- Two of these hold the electric leads inside each tubular arm of a drone, one near each end.
- Tube bore: 47.6 mm. An 8 mm bolt crosses it upright through the centre near one end, a 6 mm dowel near the other.
- Leads: two of 8 mm diameter and one of 4 mm. They must not rub on bolt or dowel while the arm vibrates.
- The leads already carry their plugs, which are far larger than the leads, when this piece is fitted.
- It must stay put without tools or glue. -20 to 55 °C.
- 1,800 a year.

Since the plugs are already on, no lead can be threaded through a closed hole. The guide is a rubber disc with a 2 mm slit from each hole to the rim, and the leads go in sideways. EPDM stays supple in the cold, and a steel-rule die cuts disc, holes and slits from 5 mm strip in one stroke.

The disc is 48.8 mm across, 1.2 mm over the bore, so it is pressed in; the slits take up part of the squeeze. The 8.5 mm holes for the thick leads lie 11 mm either side of the centre line. That leaves 3 mm between lead and bolt. The 4.5 mm hole for the thin lead lies 8 mm out and higher up, 2 mm clear of the bolt. The dowel is thinner and leaves 1 mm more.

The part in CadQuery (millimetres):

```python
"""Lead guide. A rubber disc in each end of an arm, which keeps the leads off bolt and dowel. The leads go into it sideways, through its slits.
It is drawn lying flat, about the tube's axis: y points up in the arm, z along it."""

from math import atan2, degrees
import cadquery as cq

SIDES = (-1, 1)
ARM_D, ARM_WALL = 50.8, 1.6


def pierce(body, depth, *patterns):
    """Round holes in the body, up from z = 0, from (diameter, places) pairs."""
    for d, places in patterns:
        body = body.cut(cq.Workplane("XY").pushPoints(places).circle(d / 2).extrude(depth))
    return body


GUIDE_D = ARM_D - 2 * ARM_WALL + 1.2
GUIDE_T = 5
GUIDE_SLIT = 2
POWER_LEAD = (11, 6)
SIGNAL_LEAD = (-8, 16)
GUIDE_HOLES = ((8.5, [(j * POWER_LEAD[0], POWER_LEAD[1]) for j in SIDES]), (4.5, [SIGNAL_LEAD]))

guide = cq.Workplane("XY").circle(GUIDE_D / 2).extrude(GUIDE_T)
guide = pierce(guide, GUIDE_T, *GUIDE_HOLES)

slit = cq.Workplane("XY").box(GUIDE_D / 2, GUIDE_SLIT, GUIDE_T, centered=(False, True, False))
for _, places in GUIDE_HOLES:
    for x, y in places:
        guide = guide.cut(slit.rotate((0, 0, 0), (0, 0, 1), degrees(atan2(y, x))).translate((x, y, 0)))

result = guide
```
